One track of an underwater crawler is closed on its outboard side by this plate, which comes off for belt changes; positions are x from mid-length, to the right as seen from outboard / y above ground, in mm. It meets the ends of pins with M3 threads at ±64/131, ±95/131, ±96/73, ±18/90, ±9/41, ±9/50, ±166/93, ±173/56, ±190/75, 0/17, ±70/17, ±124/16, ±135/16, ±166/110 and ±178/110, and an axle with an M4 thread at 0/121. At 208/99 it holds a bush of 10 mm outside and 8 mm inside diameter that takes 240 N from the drive shaft, and at -208/99 an idler axle whose two M3 threads, 10 mm apart along x, must slide by 6 mm. The belt's outer tips pass 27.4 mm from both wheel axes and touch y 0; the plate scrapes along growth in sea water, and 5 are made a year.

I laser cut the outline from 4 mm aluminium 6061-T6, since five a year pay for no tool, then mill and drill it and hard anodise it against wear and sea water.

The pin screws are countersunk, so they lie flush where the plate scrapes. The bush hole is reamed to 10 mm; over the plate's 4 mm the shaft presses with 240 / (8 x 4) = 7.5 MPa. The idler's slot has end centres 16 mm apart, 10 for the screws and 6 for travel.

Fourteen pockets, 2.5 mm deep, take out weight. They leave a 1.5 mm floor instead of a window, so weed and line can't enter from outside. Their 2.5 mm corners suit a 5 mm cutter. The ends, at 26.5 mm radius, stay inside the tips of a tight belt, and the lower edge is 4 mm off the ground. With the idler slid 3 mm inward to fit a belt, the plate stands 26.5 - (27.4 - 3) = 2.1 mm past the tips at that end.

The model, in CadQuery:

```python
"""Far outer plate."""

import math
import cadquery as cq

SIDES = (-1, 1)
CLEARANCE = {3: 3.4, 4: 4.5, 5: 5.5, 6: 6.6, 8: 9}
SUNK_HEAD = 2.24  # ISO 10642 head, in diameters
PLATE_T = 4
PLATE_BOTTOM = 4
PLATE_END_R = 26.5
PLATE_TOP = [(128, 125.5, 30), (99, 142, 10), (60, 142, 8), (42, 111, 22), (11, 111, 4), (9, 130, 8)]
POCKET_DEPTH, POCKET_R = 2.5, 2.5
POCKETS = [[(15, 79), (15, 28), (92, 77)], [(10, 12), (60, 12), (88, 66)], [(96, 63), (78, 12), (116, 12)], [(104, 62), (125, 24), (153, 36)],
           [(108, 70), (156, 42), (172, 68)], [(104, 78), (166, 84), (104, 112)], [(90, 83), (90, 112), (30, 86)]]
AXLE_X, AXLE_Y, KNEE_X, KNEE_R = 208, 99, 132, 13
ROAD_X = (-70, 0, 70)
ROAD_Y = 17
SHOE_PINS = [(124, 16), (135, 16)]
TOP_ROLLER_Y = 121
IDLER_SCREWS = 10
TENSION_TRAVEL = 6
SPACER_SPOTS = [(s * x, y) for s in SIDES for x, y in ((64, 131), (95, 131), (96, 73), (18, 90), (9, 41), (9, 50), (166, 93), (173, 56), (190, 75))]
TIE_SPOTS = [(s * x, 110) for s in SIDES for x in (166, 178)]
STUB_D = 8
BUSH_WALL = 1


def rounded(corners, r=0, z=0):
    """An outline at height z through corners (x, y), each rounded by its third number or by r."""
    spots = [cq.Vector(c[0], c[1]) for c in corners]
    outline = cq.Workplane("XY", origin=(0, 0, z))
    for k, spot in enumerate(spots):
        radius = corners[k][2] if len(corners[k]) > 2 else r
        back = (spots[k - 1] - spot).normalized()
        on = (spots[(k + 1) % len(spots)] - spot).normalized()
        half = math.acos(back.dot(on)) / 2
        start, end = [spot + way * (radius / math.tan(half)) for way in (back, on)]
        middle = spot + (back + on).normalized() * (radius / math.sin(half) - radius)
        outline = outline.lineTo(start.x, start.y) if k else outline.moveTo(start.x, start.y)
        outline = outline.threePointArc((middle.x, middle.y), (end.x, end.y))
    return outline.close()


def flipped(corners, sx=1):
    return [(sx * x, y, *r) for x, y, *r in corners][::sx]


AXLE_SPOTS = [(x, ROAD_Y) for x in ROAD_X]
PIN_SPOTS = SPACER_SPOTS + AXLE_SPOTS + [(s * x, y) for s in SIDES for x, y in SHOE_PINS]
BUSH_D = STUB_D + 2 * BUSH_WALL


def track_plate(hand):
    """Both ends ramp up from the knees to the pulleys; an idler slot lies at the end without the drive."""
    run, rise = AXLE_X - KNEE_X, AXLE_Y - PLATE_BOTTOM - KNEE_R
    ramp = math.atan2(rise, run) - math.asin((PLATE_END_R - KNEE_R) / math.hypot(run, rise))
    half = [(KNEE_X + KNEE_R * math.tan(ramp / 2), PLATE_BOTTOM, KNEE_R), (AXLE_X + PLATE_END_R / math.tan(ramp / 2), AXLE_Y + PLATE_END_R, PLATE_END_R), *PLATE_TOP]
    slot = (
        cq.Workplane("XY")
        .center(hand * AXLE_X, AXLE_Y)
        .slot2D(IDLER_SCREWS + TENSION_TRAVEL + CLEARANCE[3], CLEARANCE[3])
        .extrude(PLATE_T)
    )
    return rounded(half + flipped(half, -1)).extrude(PLATE_T).cut(slot)


hand = -1

plate = track_plate(hand)
for s in SIDES:
    for corners in POCKETS:
        plate = plate.cut(rounded(flipped(corners, s), POCKET_R, PLATE_T).extrude(-POCKET_DEPTH))

result = (
    plate.faces(">Z")
    .workplane(origin=(0, 0, PLATE_T))
    .pushPoints(PIN_SPOTS + TIE_SPOTS)
    .cskHole(CLEARANCE[3], SUNK_HEAD * 3, 90)
    .pushPoints([(0, TOP_ROLLER_Y)])
    .hole(CLEARANCE[4])
    .pushPoints([(-hand * AXLE_X, AXLE_Y)])
    .hole(BUSH_D)
)
```
